At the end of an underwater glider's antenna mast, a radio whip potted in a 13.85 mm stem, 209.5 mm long, needs a cover that radio waves pass and that also carries the satellite antenna behind it. The mast's end is 19.05 mm across and may enter up to 45 mm; the antenna's shoulder, 30 mm across, closes the far end. It works in sea water and sunlight at up to 12.1 MPa on all sides, bears about 0.5 N m from its own and the antenna's weight in air, and is needed 20 times a year.

Metal would blind the whip, so the cover is plastic. PVC bar passes radio, takes up little water, bonds with epoxy and is cheap to machine.

The potted stem almost fills the 14 mm bore, with 0.075 mm a side for adhesive. With no air space inside, the sea squeezes the whole evenly and the wall doesn't have to resist 12.1 MPa.

A 19.2 mm socket, 45 mm deep, is bonded over the mast and leaves 5.4 mm of wall round it. The outside is 30 mm, flush with the antenna's shoulder, and the first 10 mm taper toward the mast, which softens the step.

At 255 mm long, the bore is drilled from both ends. The outside is then turned between collet and centre, true to the bore.

The part in CadQuery (millimetres):

```python
"""Radome."""

import cadquery as cq

MAST_D = 19.05
RADOME_D, RADOME_L, RADOME_BORE, RADOME_GRIP = 30, 255, 14, 45
BOND = 0.075  # epoxy gap a side

radome = (
    cq.Workplane("XZ")
    .polyline(
        [
            (MAST_D / 2 + BOND, 0.5),
            (MAST_D / 2 + BOND + 0.5, 0),
            (12, 0),
            (RADOME_D / 2, 10),
            (RADOME_D / 2, RADOME_L),
            (RADOME_BORE / 2, RADOME_L),
            (RADOME_BORE / 2, RADOME_GRIP),
            (MAST_D / 2 + BOND, RADOME_GRIP),
        ]
    )
    .close()
    .revolve(360, (0, 0, 0), (0, 1, 0))
)

result = radome
```
